- Job: hold the two poles of a sealed vacuum capacitor apart, as part of its vacuum wall. 6,000 a year.
- Datum: one end face, z = 0, and the axis. The other end face is at z = 21.
- At each end a copper rim, 38.5 mm outside and 36.9 mm inside, is brazed edge-on at about 800 °C. Its fillets cover the face from 36 to 41 mm diameter.
- Six copper lugs on each pole reach 2.45 mm in from each end and centre on this part. They measure 34.68 mm across at 20 °C and grow 1.48 % by 780 °C, where the play must be 0.01 to 0.05 mm.
- Voltage: 5 kV peak between the poles, with at least 20 mm of creepage outside.
- Load: 118 N of air pressure plus a 150 N push, along the axis.
- Outside: air, up to 125 °C, wiped clean. Room: 50 mm diameter.

Two things set this part: a bore that fits the lugs at 780 °C, and end faces that take a vacuum braze.

Alumina stands the furnace and the voltage. It grows about 0.60 % by 780 °C. The hot lugs measure 34.68·1.0148 = 35.19 mm; a 35 mm bore becomes 35.21 mm and leaves about 0.02 mm. Firing can't hold that, so the tube is pressed, fired and then ground in the bore and on both ends. The bore runs straight through, so one grinding pass serves both sets of lugs.

The outside is 43 mm, 1 mm beyond the fillet all round. Chamfers of 0.4 mm protect the edges and still leave flat face from 35.8 to 42.2 mm for the braze. Creepage is 20.2 + 2·(0.6 + 0.57) = 22.5 mm.

The 4 mm wall has 490 mm² of section, so 268 N gives only 0.55 MPa. The ends are metallised for the braze, and the outside is glazed so that it wipes clean.

The part in build123d (millimetres):

```python
"""Insulator. Stock is what the bore and each end have before grinding."""

from build123d import *

TUBE_D = 43
TUBE_L = 21
TUBE_BORE = 35  # H6, ground right through: it centres both halves
TUBE_CHAMFER = 0.4
stock = 0

with BuildPart() as part:
    with BuildSketch(Plane.XY.offset(-stock)):
        Circle(TUBE_D / 2)
        Circle(TUBE_BORE / 2 - stock, mode=Mode.SUBTRACT)
    extrude(amount=TUBE_L + 2 * stock)
    chamfer(part.edges().filter_by(GeomType.CIRCLE).group_by(SortBy.RADIUS)[-1], TUBE_CHAMFER + stock)
    chamfer(part.edges().filter_by(GeomType.CIRCLE).group_by(SortBy.RADIUS)[0], TUBE_CHAMFER + 2 * stock)

result = part.part
```
